- One of two hinge points on which a loader's cab tips back for service.
- From the outer face of the cab's 4 mm side sheet it is 25 mm to the inner face of the frame plate. Allow 0.5 mm of side play and a 2 mm pack of shims there, 40 mm across.
- An M16 x 35 bolt comes from outside. It clamps a flanged hinge sleeve, 15 mm long in all, and the shims against this part.
- Behind the side sheet, the front wall of a 50 mm square post lies on the hinge's centre.
- Roll-over loads the hinge with 13 kN across its axis, 30 mm out from the cab sheet.
- Outdoors; fixed to the cab for good.
- 20 a year.

The length follows from the gap: 25 - 0.5 - 2 = 22.5 mm. The part has to be a thread and a firm seat for the shims in one, so I turn it from S355 bar, tap it M16 right through and weld it to the side sheet over the post's wall.

After 15 mm of sleeve and 2 mm of shims, 18 mm of the bolt remain for the thread, more than its diameter.

The outside is 44 mm, so the 40 mm shims lie fully on the end face and the weld gets a wide ring. In a roll-over 13 kN x 30 mm = 390 N m bends the root, which gives about 47 MPa in the boss. Both ends have 1 mm chamfers and are alike, so it cannot be welded on the wrong way round.

The part in CadQuery (millimetres):

```python
"""Cab boss."""

import cadquery as cq

SHIM = 2
TUB = 455
CAB_X = 426
CAB_T = 4
CAB_PLAY = 0.5


def cab_boss_profile():
    length = TUB - CAB_X - CAB_T - CAB_PLAY - SHIM
    return [(8, 0), (21, 0), (22, 1), (22, length - 1), (21, length), (8, length)]


def make_cab_boss():
    return cq.Workplane("XZ").polyline(cab_boss_profile()).close().revolve(360, (0, 0), (0, 1))


result = make_cab_boss()
```
